On a hand-held transmitter, one conductor serves two push keys: a thumb presses either end down onto its own contact. Positions are from the middle of the strip on the board's upper face.

- The board is 1.6 mm thick. Solder holes of 2.5 mm lie at x = ±10 mm, y = 0.
- Contact studs, 2.6 mm across and 1.3 mm high, stand at (8.4, -4.2) and (-8.4, 4.2) mm.
- At rest each contact is open by at least 0.5 mm. It closes at no more than 10 N and springs back.
- Pressing one key must not close the other.
- The thumb should feel where to press.
- The contact surface must stay bright in dry indoor air.
- 10,000 a year.

Conductor and spring can be one piece, so I stamp the strip from 0.61 mm phosphor bronze and plate it with nickel. A 4.4 mm wide plate lies on the board. Its end tabs bend down through the holes and leave about 1 mm to solder.

Two arms, 2.6 mm wide, start from opposite ends, so each key has its own root. A 0.7 mm slot separates each from the plate. An arm rises at 15°, forms a hump for the thumb, and ends in a flat tip 0.7 mm above its stud.

With a rigid root, closing that gap takes about 7.5 N at the hump, 10 mm out. The stress is then 7.5 × 10.1 / 0.161 = 470 MPa, which calls for spring-temper strip. The cross bar at the root twists a little, so the real force should be lower; it is to be measured.

Bends have an inside radius of twice the thickness.

CAD program (CadQuery, mm):

```python
"""Key strip. A plate on z = 0 with two solder tabs, and two spring arms that rise from its cross bars toward opposite ends."""

import math
import cadquery as cq

KEY_T, KEY_L, KEY_W, KEY_ARM_W, KEY_SLOT, KEY_ROOT, KEY_RELIEF = 0.61, 17, 11, 2.6, 0.7, 3, 0.5
KEY_ROOT_X, KEY_PLATE_W, KEY_BEND_R = KEY_ROOT + KEY_RELIEF - KEY_L / 2, KEY_W - 2 * (KEY_ARM_W + KEY_SLOT), 2 * KEY_T
KEY_ARM = [(15, 9.6), (-40, 0.7), (25, 3.4)]  # each bend, and the straight after it: the rise, the fall from the hump, the tip
KEY_TAB_W = 1.6
KEY_TAB_L = 1.4
STUD_AT = (8.4, (KEY_ARM_W - KEY_W) / 2)


def polar(radius, degrees):
    return radius * math.cos(math.radians(degrees)), radius * math.sin(math.radians(degrees))


def chord(radius, angle):
    return 2 * radius * math.sin(math.radians(abs(angle) / 2))


def strip_section(start, bends, y=0):
    """The side view of strip that lies on z = 0 from x = start, for the length of a relief, and then takes each (bend, straight) in turn."""
    section = cq.Workplane("XZ", origin=(0, y, 0)).moveTo(start, 0).line(KEY_RELIEF, 0)
    heading = 0
    # out along the underside
    for angle, length in bends:
        radius = KEY_BEND_R + KEY_T if angle > 0 else KEY_BEND_R
        section = section.tangentArcPoint(polar(chord(radius, angle), heading + angle / 2))
        heading += angle
        section = section.line(*polar(length, heading))
    section = section.line(*polar(KEY_T, heading + 90))
    # and back along the top
    for angle, length in reversed(bends):
        radius = KEY_BEND_R if angle > 0 else KEY_BEND_R + KEY_T
        section = section.line(*polar(-length, heading))
        section = section.tangentArcPoint(polar(-chord(radius, angle), heading - angle / 2))
        heading -= angle
    return section.line(-KEY_RELIEF, 0).close()


arm = strip_section(KEY_ROOT_X - KEY_RELIEF, KEY_ARM, STUD_AT[1]).extrude(KEY_ARM_W / 2, both=True)
tab = strip_section(KEY_L / 2, [(-90, KEY_TAB_L)]).extrude(KEY_TAB_W / 2, both=True)
bar = cq.Workplane("XY", origin=(-KEY_L / 2, -KEY_W / 2, 0)).box(KEY_ROOT, KEY_W / 2, KEY_T, centered=False)
half = (
    cq.Workplane("XY")
    .box(KEY_L, KEY_PLATE_W, KEY_T, centered=(True, True, False))
    .union(bar)
    .union(arm)
    .union(tab)
)
strip = half.union(half.rotate((0, 0, 0), (0, 0, 1), 180))

result = strip
```
